This is the right-hand wall of the frame that carries a circuit breaker's closing and trip mechanism; 300 are needed a year. Places are (forward of a 10 mm dowel, above the shelf): lever pin 10 at (-129, 33), trip bar's bush 14 at (-92, 12), trigger shaft 8 at (-91, 58), pawl shaft 8 at (-46, 16), latch trunnion 16 at (-2, 38), spring anchor 8 at (76, 105), flag pin 6 at (1, 153) and its stop pin 6 at (10.6, 127.1). The closing solenoid's push rod has an 8 mm pin at (0, 18), which must be reached through a clearance hole in the wall. The inner face stands 45 from the midplane, the dowel and two M10 bolts at ±38 stand at 65, and the faceplate's back is at 124, with an M5 screw 150 up and 34 from the midplane. The shelf ends at -63, the swinging crossbar comes down to 69.5 above it at -105, and a 100 kA fault pushes the wall forward with an estimated 13 kN.

Eight pins and bushes must line up with those in the opposite wall, and the toggle's thrust must reach the shelf. One laser-cut and bent plate does both. The pivots are drilled and reamed only after the frame is welded, in line through both walls, so welding can't put them out.

The dowel decides the steel. If it takes the whole thrust, its hole sees 13,000 / (10 x 5) = 260 MPa. S235 would yield there, so I use S355, 5 thick. It must be a cold-forming grade, S355MC, since the bends' inside radius is only 5 and plain S355 may crack there.

The foot is bent outward, which puts bolts and dowel outside the moving parts. At the top an arm reaches forward and ends in a tab, bent inward and threaded for the faceplate's screw. Behind the shelf the plate runs on to the closing lever's pivot. Its upper edge slopes down there and passes about 4 under the crossbar at the end of its swing.

The part in build123d (millimetres):

```python
"""Right mechanism side. From the middle of the shelf's rear top edge, 63 behind the dowel; x points to the right, y forward and z up."""

from math import atan2, cos, degrees, radians, sin
from build123d import *

def turned(point, angle, about=(0, 0)):
    """The point, swung about another one."""
    u, v, a = point[0] - about[0], point[1] - about[1], radians(angle)
    return about[0] + u * cos(a) - v * sin(a), about[1] + u * sin(a) + v * cos(a)


def plus(a, b):
    return a[0] + b[0], a[1] + b[1]


def less(a, b):
    return a[0] - b[0], a[1] - b[1]


def heading(a, b):
    return degrees(atan2(b[1] - a[1], b[0] - a[0]))


SIDES = (-1, 1)
SHELF_Z = 297
SHELF_BACK = 241
PIN_D = 10
MECH_X, MECH_T, MECH_FRONT, MECH_FOOT = 45, 5, 352, 75
MECH_OUT = MECH_X + MECH_T
MECH_BOLT_X, MECH_BOLT_Y, MECH_BOLT = 65, 38, 10
FOOT_DOWEL = (10, 30)  # one through each foot, the shelf and the yoke takes the toggle's thrust
MECH_FRONT_H = 86
MECH_TAB_H, MECH_TAB_IN = 30, 24
MECH_BACK = ((50, 84, 8), (28, 62, 8), (-8, 62, 8), (-20, 68, 8), (-34, 68, 8), (-78, 45, 8), (-78, 20, 8), (-54, 17, 8), (-42, -3, 8), (-6, -3, 3))
LATCH_PIVOT = (302, 335)
TRUNNION_D = 16
LEVER_PIVOT = (175, 330)
PAWL_PIVOT = (258, 313)
TRIGGER_PIVOT = (213, 355)
SHAFT_D = 8
SPRING_ANCHOR = (380, 402)
TRIP_BAR, TRIP_BAR_D = (212, 309), 12
TRIP_BUSH = (TRIP_BAR_D, 14, 10)
FACE_Y = 430
FACE_T = 2
ESCUTCHEON_Z = 447
FACE_SCREW_X = 34
GUIDE_STUDS = ((192, 344), (376, 420))
FLAG_PIVOT = (305, 450)
FLAG_PIN_D = 6
FLAG_TAIL, FLAG_BOUNCE = ((7, -12), (-8, -56)), 10  # the tail's front edge, and how far a trip can throw the flag past open
FLAG_STOP = plus(FLAG_PIVOT, turned(plus(FLAG_TAIL[0], turned((15, FLAG_PIN_D / 2), heading(*FLAG_TAIL))), FLAG_BOUNCE))
SOLENOID_Y = 304
ROD_PIN = (SOLENOID_Y, 315)
ROD_PIN_D = 8
CLEAR = {4: 4.5, 5: 5.5, 6: 6.6, 8: 9, 10: 11, 12: 13.5}  # clearance holes
RIGHT = (1, 0, 0)
REAR = (0, -1, 0)
UP = (0, 0, 1)
ON_BASE = (Align.CENTER, Align.CENTER, Align.MIN)


def facing(at, way):
    """A place whose z axis points that way."""
    way = Vector(way).normalized()
    across = Vector(0, 1, 0) if abs(way.X) > 0.9 else Vector(1, 0, 0)
    return Plane(at, x_dir=across - way * across.dot(way), z_dir=way).location


def profile(plane, corners, eyes=(), holes=(), blends=()):
    """A flat outline, with round eyes (u, v, diameter) added and holes cut; blends (u, v, radius) round the corners that the eyes leave."""
    with BuildSketch(plane) as sketch:
        Polygon(*[c[:2] for c in corners], align=None)
        for u, v, radius in (c for c in corners if len(c) == 3):
            fillet(sketch.vertices().sort_by_distance((u, v, 0))[0], radius)
        for rounds, mode in ((eyes, Mode.ADD), (holes, Mode.SUBTRACT)):
            for u, v, d in rounds:
                with Locations((u, v)):
                    Circle(d / 2, mode=mode)
        for u, v, radius in blends:
            fillet(sketch.vertices().sort_by_distance((u, v, 0))[0], radius)
    return sketch.sketch


def folded(plane, path, thickness, radius):
    """The section of a bent sheet: the metal lies left of the path, and bends have that inside radius."""
    points = [Vector(*p) for p in path]
    ways = [(b - a).normalized() for a, b in zip(points, points[1:])]
    near, far = [], []
    for point, before, after in zip(points, ways[:1] + ways, ways + ways[-1:]):
        other = point + Vector(0, 0, 1).cross(before + after) * (thickness / (1 + before.dot(after)))
        turn = before.cross(after).Z
        radii = ((), ()) if abs(turn) < 1e-9 else ((radius + thickness,), (radius,))[:: 1 if turn > 0 else -1]
        near.append((point.X, point.Y, *radii[0]))
        far.append((other.X, other.Y, *radii[1]))
    return profile(plane, near + far[::-1])


def drill(places, way, d, depth):
    with Locations(*[facing(at, way) for at in places]):
        Cylinder(d / 2, depth, align=ON_BASE, mode=Mode.SUBTRACT)


left = False

origin = (SHELF_BACK, SHELF_Z)
front, bend = MECH_FRONT - SHELF_BACK, 2 * MECH_T + 1
face, tab = less((FACE_Y - FACE_T, ESCUTCHEON_Z), origin)
top, under = tab + MECH_TAB_H / 2, tab - MECH_TAB_H / 2
corners = ((0, bend), (front, bend), (front, MECH_FRONT_H), (150, 92, 5), (150, under, 3), (face - bend, under), (face - bend, top), (50, top, 8),
           *MECH_BACK, (-6, bend + 3, 2.5), (0, bend + 3, 2.5))
holes = [(LEVER_PIVOT, PIN_D), (TRIP_BAR, TRIP_BUSH[1]), (LATCH_PIVOT, TRUNNION_D), (FLAG_PIVOT, FLAG_PIN_D), (FLAG_STOP, FLAG_PIN_D), (ROD_PIN, ROD_PIN_D + 1)]
holes += [(at, SHAFT_D) for at in (PAWL_PIVOT, TRIGGER_PIVOT, SPRING_ANCHOR)]
holes += [(at, 6) for at in GUIDE_STUDS if left]
with BuildPart() as side:
    extrude(profile(Plane.YZ.offset(MECH_X), corners), MECH_T)
    extrude(folded(Plane.XZ, ((MECH_X, bend), (MECH_X, 0), (MECH_FOOT, 0)), MECH_T, MECH_T), -front)
    extrude(folded(Plane.XY.offset(under), ((MECH_OUT, face - bend), (MECH_OUT, face), (MECH_TAB_IN, face)), MECH_T, MECH_T), MECH_TAB_H)
    for at, d in holes:
        drill([(MECH_X, *less(at, origin))], RIGHT, d, MECH_T)
    drill([(MECH_BOLT_X, SOLENOID_Y + s * MECH_BOLT_Y - SHELF_BACK, 0) for s in SIDES], UP, CLEAR[MECH_BOLT], MECH_T)
    drill([(MECH_BOLT_X, SOLENOID_Y - SHELF_BACK, 0)], UP, FOOT_DOWEL[0], MECH_T)
    drill([(FACE_SCREW_X, face, tab)], REAR, 5, MECH_T)
    if left:
        mirror(about=Plane.YZ, mode=Mode.REPLACE)

result = side.part
```
